1,000 a year, for the lower leg of a small robot: the side member that runs on the undriven ends of knee and ankle.

Take the knee's pivot as datum. The ankle's pivot is 16 mm forward and 65 mm below it. Both are fixed acetal bushes with a 9.25 mm barrel, on which the part swings; the bushes' flanges lie 1.9 mm outside the crosspiece's face, described next. A crosspiece ties this member to its driven partner on the other side of the leg, 49.5 mm away. It offers a flat face with two M2 threads, 28.5 mm forward of the datum, 10 and 22 mm below it.

One leg may carry the whole robot, 20 N, and a sideways moment of 1.03 N m on top. The knee folds 115 degrees and the ankle swings 60 each way. Dry indoor use, with frequent falls.

All the interfaces lie in one plane, so this can stay a flat plate, laser cut from aluminium 5052 without a bend. At 1.5 mm thick it leaves 0.4 mm of end play under the bushes' flanges.

The sideways moment puts 1.03 N m / 49.5 mm = 21 N on each side of the leg. With the full weight added, a pivot sees 41 N, or 41 / (9.25 x 1.5) = 3 MPa on the bush. The anodised hole can turn on acetal dry at that pressure.

Both holes are 9.5 mm in eyes of 7 mm radius, which leaves a rim of 2.25 mm. From the eyes the plate widens forward to the crosspiece, where two 2.2 mm holes take its screws. A rounded window between them removes metal from the middle and leaves a closed frame.

The model, in FreeCAD:

```python
"""Shin pivot cheek, drawn lying flat. Its origin is the knee's pivot; forward is -x and up is +y."""

import FreeCAD as App
import Part
from FreeCAD import Vector
from math import asin, atan2, cos, sin, tan

T = 1.5
M2_CLEAR = 2.2
CENTRE_HOLE, PIVOT_EYE = 9.5, 7
KNEE_BACK = 16
SHIN = 65
SHIN_FRONT = -36
SHIN_WEB = (-5, -27)
SHIN_SCREWS = [(SHIN_FRONT + 7.5, sum(SHIN_WEB) / 2 + z) for z in (-6, 6)]       # over the crosspiece's two M2 threads


def eye(x, y, r):
    """A round end about this centre; a negative radius is a hollow."""
    return x, y, 0, r


def tangent_arc(start, direction, end):
    """An arc that leaves its start in this direction."""
    chord = end - start
    angle = atan2(direction.x * chord.y - direction.y * chord.x, direction.dot(chord))
    middle = (start + end) * 0.5 + Vector(chord.y, -chord.x, 0) * (tan(angle / 2) / 2)
    return Part.Arc(start, middle, end).toShape()


def outline(*marks):
    """A face from its corners, counter-clockwise: (x, y), (x, y, corner radius) or an eye."""
    marks = [(Vector(m[0], m[1], 0), *m[2:], 0, 0)[:3] for m in marks]
    runs = []
    for (a, _, ra), (b, _, rb) in zip(marks, marks[1:] + marks[:1]):
        angle = atan2((b - a).y, (b - a).x) - asin((rb - ra) / (b - a).Length)
        right = Vector(sin(angle), -cos(angle), 0)
        runs.append([a + right * ra, b + right * rb, Vector(cos(angle), sin(angle), 0)])
    turns = list(zip(runs[-1:] + runs, runs, marks))
    for before, after, (_, corner, _) in turns:
        if corner:
            setback = corner * tan(before[2].getAngle(after[2]) / 2)
            before[1], after[0] = before[1] - before[2] * setback, after[0] + after[2] * setback
    edges = []
    for before, after, (_, corner, round_end) in turns:
        if corner or round_end:
            edges.append(tangent_arc(before[1], before[2], after[0]))
        edges.append(Part.LineSegment(after[0], after[1]).toShape())
    return Part.Face(Part.Wire(edges))


def round_holes(points, d=M2_CLEAR):
    return [Part.makeCylinder(d / 2, T + 2, Vector(x, y, -1)) for x, y in points]


r = PIVOT_EYE

edge, (top, bottom), ankle = SHIN_FRONT + T, SHIN_WEB, (-KNEE_BACK, -SHIN)
part = outline((edge, top, 1.5), (edge, bottom, 3), (-25, -42, 12), eye(*ankle, r), eye(0, 0, r)).extrude(Vector(0, 0, T))
window = outline((-23, -16, 4), (-23, -27, 8), (-14, -47, 2), (-7, -19, 4)).extrude(Vector(0, 0, T))
for cutter in [window] + round_holes([(0, 0), ankle], CENTRE_HOLE) + round_holes(SHIN_SCREWS):
    part = part.cut(cutter)

result = part
Part.show(result)
```
